In a toy car for cats, a short axle links each drive gear to a wheel that owners pull off for cleaning. Distances are from the car's middle plane.

- Inner bearing: plastic bore 1.66 mm, from 3.1 to 8.0.
- Gear: bore 1.73, pressed on from 11.6 to 15.2. It mustn't turn on the axle.
- Outer bearing: bore 2.06, from 15.35 to 20.4, flared over the last 0.3, so that it bears up to 20.1. The axle is fitted through it from outside, gear seat first, without scoring it.
- Wheel: a hexagonal socket, 2.65 across flats, from 28.0 to 32.2. Two spring barbs must catch behind a sloping shoulder at 22.4 and let go when pulled.
- Torque 6.5 mN m.
- A cat on the roof loads the wheel with 12 N at 24.3, or nearly 40 N if it leans on one corner.
- Damp floors and frequent handling.
- 400,000 a year.

At 400,000 a year, heading from wire beats turning: it forms the hexagon without waste. C10C steel is made for this, and nickel plating keeps off rust.

The diameters grow outward so that the axle passes its outer bearing: journal 1.6, gear seat 1.8 before knurling, shank 2.0 mm. The seat is thinner than the shank so that a knurl raised on it still clears the 2.06 mm bore. The shoulder beyond the seat stops the gear. A plain 1.8 mm seat would hold the gear by friction alone, and a plain press fit in a plastic gear slackens with time. So a straight knurl of 24 grooves is rolled on the headed seat from 11.6 to 15.0. It measures 1.92 mm across its crests, and 1.90 to 1.95 mm after plating is allowed. The crests bite about 0.1 mm into the gear's bore on each side, and even at 1.95 mm they pass the outer bearing with 0.055 mm to spare all round.

The bending moment peaks at the outer bearing's mouth, 4.2 mm from the load. With 12 N that gives 50/0.785 = 64 MPa, and with 40 N about 214 MPa, which headed steel bears.

The hexagon is 2.6 mm across flats and 9.8 mm long. Its outer end fills the wheel's socket, and its inner end is the shoulder for the barbs, sloped so that they can ride off. The outer tip is chamfered to find the socket. Overall length is 29 mm.

CAD program (FreeCAD, mm):

```python
"""Half axle."""

import math

import FreeCAD as App
import Part
from FreeCAD import Vector

BARB = 0.3
BARB_RAMP = 0.25
LAYER = 2.15
FIRST_Z = 7.3
GEAR_HUB_Z = 15.2
AXLE_D = 2
JOURNAL_D = 1.6
AXLE_FROM = 3.2
AXLE_TO = 32.2
HEX_AF = 2.6
HEX_L = 9.8
KNURL_BLANK_D = 1.8
KNURL_D = 1.92  # across the crests, which rise as far above the blank as the grooves sink into it
KNURL_GROOVES = 24
KNURL_STEP_L = 0.2
OUTPUT_Z = FIRST_Z + 2 * LAYER

head = AXLE_TO - HEX_L  # the shoulder behind the hexagon slopes like the hub's barbs, which lie on it
profile = [(0, AXLE_FROM), (JOURNAL_D / 2 - 0.1, AXLE_FROM), (JOURNAL_D / 2, AXLE_FROM + 0.3), (JOURNAL_D / 2, OUTPUT_Z - KNURL_STEP_L), (KNURL_D / 2, OUTPUT_Z),
           (KNURL_D / 2, GEAR_HUB_Z - KNURL_STEP_L), (AXLE_D / 2, GEAR_HUB_Z), (AXLE_D / 2, head - BARB_RAMP),
           (HEX_AF / 2 + BARB, head + BARB_RAMP), (HEX_AF / 2 + BARB, AXLE_TO - 0.5), (HEX_AF / 2 - 0.3, AXLE_TO), (0, AXLE_TO), (0, AXLE_FROM)]
axle = Part.Face(Part.makePolygon([Vector(x, 0, z) for x, z in profile])).revolve(Vector(0, 0, 0), Vector(0, 0, 1), 360)

hex_r = HEX_AF / 2 / math.cos(math.radians(30))
corners = [Vector(hex_r * math.cos(math.radians(60 * i)), hex_r * math.sin(math.radians(60 * i)), 0) for i in range(6)]
hexagon = Part.Face(Part.makePolygon(corners + corners[:1])).extrude(Vector(0, 0, AXLE_TO))
axle = axle.common(hexagon)

# the knurl's grooves: open toward the journal, shut at the shoulder
r = KNURL_D / 2
d = KNURL_D - KNURL_BLANK_D
z = OUTPUT_Z - KNURL_STEP_L
square = Part.makePolygon([Vector(r + d, 0, z), Vector(r, d, z), Vector(r - d, 0, z), Vector(r, -d, z), Vector(r + d, 0, z)])
groove = Part.Face(square).extrude(Vector(0, 0, GEAR_HUB_Z - OUTPUT_Z))
axle = axle.cut([groove.rotated(Vector(0, 0, 0), Vector(0, 0, 1), i * 360 / KNURL_GROOVES) for i in range(KNURL_GROOVES)])

result = axle
Part.show(result)
```
